- Main body of a self-cooled servo motor: holds the wound stator, passes its heat to the air and joins the two end shields.
- Datum: front face and axis; distances run rearward.
- Stator stack: 58.1 across, from 22 to 102. It must stay fixed at 3.3 N m, even with the winding at 155 °C, when the housing outgrows the stack by 0.065.
- Front shield: register 57.97 across, 5 long, sealed by an O-ring. Eight M3 screws on a 66.5 circle, 20° either side of both main axes.
- Rear shield: meets the housing at 112.5; register 56.97 across, 5 long, with O-ring. Four M3 screws on the same circle, 20° either side of the horizontal.
- Four M5 flange screws on a 75 circle at 45° are put in from behind the front flange, and need 25 mm of clear corner behind the front face.
- A 70 x 30 label goes on top.
- Body within 80 mm square; IP65; 400 a year.

Cooling ribs along the whole length suit an extruded profile, so I saw the housing from 6063-T6 and machine the fits, threads and corner reliefs. The section is 70 mm square, with grooves in the sides and a flat top for the label. At least 4.2 mm of wall stays under the grooves.

One boring setting makes the 58 H6 bore in front and the 57 H7 bore behind it. The step between them, at 102, stops the stack when it is shrunk in. Chamfers of 0.8 mm lead the O-rings in.

The threads are 9 mm deep. At the sides they lie in the lands between the grooves, at top and bottom under the flats. The corners are relieved for the first 29.5 mm, with 6 mm radii, so that the flange screws can enter. This leaves only 1.35 mm of wall round the bore at each corner, and 0.55 mm at the front chamfer. The outside is painted.

The part in build123d (millimetres):

```python
"""Stator housing."""

import math
from build123d import *

FRAME = 70
HALF = FRAME / 2
HOUSING_X = 11.5
SHIELD_X = 124
HOUSING_L = SHIELD_X - HOUSING_X
SIDE_GROOVES = [(5.5, 9.7, 2.6), (13.8, 18.4, 4.3)]
FLAT_HALF, FLAT_H = 19.7, 34  # the flats at top and bottom lie 1 mm under the corner fins
CORNER_GROOVE = (FLAT_HALF, 24.3, 6.5)
FIN_OUT, BOSS_R, TIP_R = 25.8, 4, 0.5
NOTCH_R = 2.1  # a 4 mm cutter follows the same outline on the rear shield
RELIEF_X, RELIEF_R = 41, 6
BOLT_CIRCLE = 75
SCREW_CIRCLE, SCREW_ANGLE = 66.5, 20
M3 = 3
M3_PITCH = 0.5
TAP_DEEP = 9
DRILL_PAST = 2
FRONT_BORE = 58
REAR_BORE = 57
RING_LEAD_IN = 0.8
STACK_X, SHEET, SHEETS = 33.5, 0.5, 160
STACK_L = SHEET * SHEETS
STACK_END_X = STACK_X + STACK_L


def polar(r, angle):
    return r * math.cos(math.radians(angle)), r * math.sin(math.radians(angle))


def circle_of(d, angles):
    return [polar(d / 2, a) for a in angles]


CORNERS = circle_of(BOLT_CIRCLE, (45, 135, 225, 315))
SIDE_SCREWS = circle_of(SCREW_CIRCLE, [a + s * SCREW_ANGLE for a in (0, 180) for s in (-1, 1)])
FACE_SCREWS = SIDE_SCREWS + [(y, x) for x, y in SIDE_SCREWS]


def facing(z):
    """A plane at z that looks forward, with the piece's Y."""
    return Plane((0, 0, z), x_dir=(-1, 0, 0), z_dir=(0, 0, -1))


def half_section(points, radii=None):
    """A sketch to revolve about Z, from (radius, z) corners; radii rounds the corners of those numbers."""
    with BuildSketch(Plane.XZ, mode=Mode.PRIVATE) as sketch:
        Polygon(*points, align=None)
        for k, r in (radii or {}).items():
            fillet(sketch.vertices().sort_by_distance(points[k])[0], r)
    return sketch.sketch


def tapped(plane, points, depth):
    """Blind M3 holes under that plane: the thread, and the tap drill beyond it."""
    core = (M3 - M3_PITCH) / 2
    with BuildPart(mode=Mode.PRIVATE) as hole:
        revolve(half_section([(0, 0), (M3 / 2, 0), (M3 / 2, -depth), (core, -depth), (core, -depth - DRILL_PAST),
                              (0, -depth - DRILL_PAST - core * math.tan(math.radians(20)))]), Axis.Z)
    return [plane.location * Pos(x, y) * hole.part for x, y in points]


def ribbed_outline():
    """The housing profile: fins at the sides, a flat top and bottom, and a round boss in each corner, which takes no screw in this part."""
    with BuildSketch(mode=Mode.PRIVATE) as outline:
        Rectangle(FRAME, 2 * FIN_OUT)
        Rectangle(2 * FIN_OUT, FRAME)
        with Locations(*CORNERS):
            Circle(BOSS_R)
        fillet([v for v in outline.vertices() if FIN_OUT < max(abs(v.X), abs(v.Y)) < FLAT_H], NOTCH_R)
        with Locations((0, HALF), (0, -HALF)):  # the underside is like the top
            Rectangle(CORNER_GROOVE[0] + CORNER_GROOVE[1], 2 * (HALF - FLAT_H), mode=Mode.SUBTRACT)
        for low, high, depth in (*SIDE_GROOVES, CORNER_GROOVE):
            with GridLocations(FRAME, low + high, 2, 2):
                SlotOverall(2 * depth, high - low, mode=Mode.SUBTRACT)
        low, high, depth = CORNER_GROOVE
        with GridLocations(low + high, FRAME, 2, 2):
            SlotOverall(2 * depth, high - low, rotation=90, mode=Mode.SUBTRACT)
        fillet([v for v in outline.vertices() if abs(v.X) > HALF - TIP_R or (abs(v.Y) > FLAT_H - TIP_R and abs(v.X) > 1)], TIP_R)
    return outline.sketch


front, rear, shoulder = FRONT_BORE / 2, REAR_BORE / 2, STACK_END_X - HOUSING_X
with BuildPart() as housing:
    extrude(ribbed_outline(), amount=HOUSING_L)
    # the stator is shrunk in from the front, up to the shoulder
    revolve(half_section([(0, 0), (front + RING_LEAD_IN, 0), (front, RING_LEAD_IN), (front, shoulder), (rear, shoulder),
                          (rear, HOUSING_L - RING_LEAD_IN), (rear + RING_LEAD_IN, HOUSING_L), (0, HOUSING_L)]), Axis.Z, mode=Mode.SUBTRACT)
    with BuildPart(mode=Mode.PRIVATE) as relief:
        Box(FRAME, FRAME, 2 * (RELIEF_X - HOUSING_X))
        fillet(relief.edges(), RELIEF_R)
    with GridLocations(2 * FLAT_HALF + FRAME, 2 * FLAT_HALF + FRAME, 2, 2):
        add(relief.part, mode=Mode.SUBTRACT)
    add(tapped(facing(0), FACE_SCREWS, TAP_DEEP), mode=Mode.SUBTRACT)
    add(tapped(Plane.XY.offset(HOUSING_L), SIDE_SCREWS, TAP_DEEP), mode=Mode.SUBTRACT)

result = housing.part
```
